Three belts in a robot's forearm are tightened by shifting a unit along the belt and clamping it. One common plate has to carry either a 40 mm servo or a bearing housing. Datum is the unit's axis, x along the belt. The unit has a round pilot of 30 diameter, up to 4 long, and two M4 screws on a 46 circle at 45° to x, coming from above.

Underneath are four M4 threads at x ±12, y ±32, on supports that reach to y ±37. The take-up is ±2 mm in x. Two of the plates sit side by side, 46 mm between axes, and either can shift toward the other. The worst pull is about 370 N along x. The plates live in a closed, dry housing, and we need 600 a year.

With 4 mm of steel the unit's M4 screws get a full diameter of thread, and the plate needs no nuts underneath. S235 is cheap, and zinc plating is enough in a dry housing.

The outline and slots are laser cut. The 30 mm hole locates the shaft, so the laser leaves only a small pilot hole there, which is then bored to size and given a lead-in; the two M4 holes are tapped.

Four slots, 4.5 wide and 4 mm between end centres, give the ±2 mm of take-up. Four M4 screws at about 3 kN each hold 4 × 3,000 × 0.15 = 1.8 kN by friction, nearly five times the pull. The plate is 74 mm wide, flush with its supports, and 41 long. Two neighbours 46 apart still miss each other by 1 mm when both are shifted together.

CAD program (CadQuery, mm):

```python
"""Tension plate. Takes a 40 mm servo or the idler housing"""

import cadquery as cq

CLEAR = {3: 3.4, 4: 4.5, 5: 5.5, 6: 6.6, 10: 11}  # clearance holes
LEAD = 0.5  # lead-in chamfers
FRAME40 = dict(pilot=30, holes=(46, 2, 45))
RAIL_Y = 32  # rows of clamping screws, to each side of the unit's axis
BRACKET_R = 37
TENSION_L, TENSION_T, SLOT_X, SLOT_PLAY = 41, 4, 12, 2

d, count, first = FRAME40["holes"]

plate = (
    cq.Workplane("XY")
    .box(TENSION_L, 2 * BRACKET_R, TENSION_T, centered=(True, True, False))
    .edges("|Z")
    .fillet(2)
    .faces(">Z")
    .workplane(origin=(0, 0, TENSION_T))
    .rarray(2 * SLOT_X, 2 * RAIL_Y, 2, 2)
    .slot2D(2 * SLOT_PLAY + CLEAR[4], CLEAR[4])
    .cutThruAll()
    .pushPoints([(0, 0)])
    .cskHole(FRAME40["pilot"], FRAME40["pilot"] + 2 * LEAD, 90)
    .polarArray(d / 2, first, 360, count)
    .hole(4)  # M4
)

result = plate
```
